- A coloured disc that fills the round end of a toy robot's ankle strap. It is only for looks.
- The seat in the strap is a 15 mm bore with a flat floor, the datum. The bore is straight for 2.8 mm and then opens to 18 mm at a height of 4 mm.
- In the middle of the floor is a dimple, 0.7 mm deep and 2.6 mm wide at its bottom.
- It should lie below the strap's rim, so that knocks miss it, and small fingers shouldn't be able to pick it out.
- The front must be free of marks. 400,000 a year.

A clean front decides how this disc is moulded. The plastic enters from behind, through a 2 mm pip in the middle of the hollow back. What is left of the gate drops into the strap's dimple, so the disc still seats flat.

It is ABS, coloured right through. The outside is 14.94 mm, which leaves a thin gap for glue in the 15 mm bore, and a small lead-in starts it straight. At 3.3 mm high it stays about 0.6 mm under the rim, with a bevelled edge that gives a fingernail nothing to pull on.

The back is hollowed 1.6 mm deep. That leaves a 1.7 mm face and a 1.5 mm skirt, even enough to keep sink marks off the front.

CAD program (build123d, mm):

```python
"""Ankle cap."""

import math
from build123d import *

taper = 0.011  # draft of ribs, bosses and bores, 0.6 degrees
glue_gap = 0.06
FLAT = Plane.XY
SUB = Mode.SUBTRACT


def sin(degrees):
    return math.sin(math.radians(degrees))


def cos(degrees):
    return math.cos(math.radians(degrees))


def sheet(*points):
    return Face(Wire.make_polygon(points))


def turned(seam, at, *levels):
    """A round body about the w axis at (u, v), through levels of (w, diameter)."""
    spots = [(levels[0][0], 0), *levels, (levels[-1][0], 0)]
    spots = [p for k, p in enumerate(spots) if k == 0 or p != spots[k - 1]]
    profile = sheet(*(seam.from_local_coords((at[0] + d / 2 * cos(37), at[1] + d / 2 * sin(37), w)) for w, d in spots))
    return Solid.revolve(profile, 360, Axis(seam.from_local_coords((*at, 0)), seam.z_dir))


def post(seam, at, d, tip, root):
    """A boss or a bore that has its diameter at w = tip and grows by its draft toward w = root."""
    return turned(seam, at, (tip, d), (root, d + 2 * taper * abs(root - tip)))


def rod(seam, at, d, start, end):
    return turned(seam, at, (start, d), (end, d))


cap_face_d = 15
cap_pip_d = 2  # the cap's gate, over a dimple in the strap

with BuildPart() as cap:
    add(turned(FLAT, (0, 0), (0, cap_face_d - 0.6), (0.3, cap_face_d - glue_gap), (2.7, cap_face_d - glue_gap), (3.3, cap_face_d - 4)))
    add(rod(FLAT, (0, 0), cap_face_d - 3, 0, 1.6), mode=SUB)
    add(post(FLAT, (0, 0), cap_pip_d, 0, 1.6))

result = cap.part
```
